In a robot's gripper, a motor-driven screw must pull two rods that close the fingers. This part turns the screw's rotation into that pull.

- Datum: the screw's axis. The screw is stainless, M10 x 1.5.
- Rods: one each side, 10 mm thick with 9 mm round eyes, on 4 mm pins 13.5 mm from the axis. They swing as the fingers move, by up to 17° toward the screw.
- Guides: two fixed cheeks, parallel to the rods' plane, with inner faces 16.5 mm from the axis. Each has a groove 8.1 mm wide and 2 mm deep, parallel to the screw.
- Room: a pocket 38 mm wide along the line of the pins.
- Travel: 16 mm.
- Force: 2.4 kN along the screw, half to each rod, at a screw torque of 2.2 N m that the part must not follow.
- Greased, but open to dust and damp.
- Volume: 40 a year.

The thread slides under load against stainless steel, so the whole part is phosphor bronze and needs no separate nut. It is milled from bar.

The plate is 10 mm thick, which gives 6.7 turns of thread: 2,400 N on about 153 mm² is 16 MPa.

At each end a slot 10.4 mm wide forms a fork for a rod. The slot's floor clears the eye by 2.5 mm, and the rod by 0.8 mm at its full lean of 17°. The slot's corners have a radius of only 0.5 mm, which milling the slots from the ends allows. At full lean the rod's edges would run into corners of 1.6 mm by 0.03 mm, or by 0.2 mm if the rod lay against one side. The plate is 26 mm wide, and each pin bears on 15.6 mm of it: 1,200 / (15.6 x 4) = 19 MPa. The pin holes are 3.98 mm, for a press fit.

Two runners, 8 mm wide, reach into the grooves and take the screw's torque, about 60 N each. They are 18 mm tall, longer than the plate is thick, so the head stays square to the screw.

Between thread and slot only 1.5 mm of metal remains, the price of a short head.

The model, in CadQuery:

```python
"""Crosshead. The screw's nut, with a fork for each rod and a runner for each cheek; z runs along the screw."""

import cadquery as cq

PIN_PRESS = 0.02  # the holes that hold the gripper's m6 pins are reamed so much under them, to P7
LINK_W = 32
FORK = 10.4
EYE = 9
ROD_PIN = 4
CROSSHEAD, CROSSHEAD_PIN, RUNNER, RUNNER_GROOVE = (36, 26, 10), 13.5, (8, 18), (2, 70)  # the runners' width and length; their grooves' depth and end
SCREW_THREAD = 10

(length, width, high), (runner, tall) = CROSSHEAD, RUNNER
reach, floor = LINK_W / 2 + RUNNER_GROOVE[0] + 0.3, CROSSHEAD_PIN - EYE / 2 - 2.5
slot = length / 2 - floor

head = (
    cq.Workplane("XY")
    .box(length, width, high)
    .cut(
        cq.Workplane("XY")
        .pushPoints([(-floor - slot / 2, 0), (floor + slot / 2, 0)])
        .box(slot, FORK, high)
    )
    .edges("|Z")
    .edges(cq.selectors.BoxSelector((-floor - 1, -FORK / 2 - 1, -high), (floor + 1, FORK / 2 + 1, high)))
    .fillet(0.5)  # the slot's small corners clear the leaning rod's edges
)

head = (
    head.union(cq.Workplane("XY").box(runner, 2 * reach, high))
    .edges("|Z")
    .edges(cq.selectors.BoxSelector((-runner / 2 - 1, -width / 2 - 1, -high), (runner / 2 + 1, width / 2 + 1, high)))
    .fillet(3.1)
)

runners = (
    cq.Workplane("XY", origin=(0, 0, -high / 2))
    .pushPoints([(0, 3 - reach), (0, reach - 3)])
    .rect(runner, 6)
    .extrude(tall)
)
screw_hole = cq.Workplane("XY").circle(SCREW_THREAD / 2).extrude(high / 2, both=True)
pin_holes = (
    cq.Workplane("XZ")
    .pushPoints([(-CROSSHEAD_PIN, 0), (CROSSHEAD_PIN, 0)])
    .circle((ROD_PIN - PIN_PRESS) / 2)
    .extrude(width / 2, both=True)
)

result = head.union(runners).cut(screw_hole).cut(pin_holes)
```
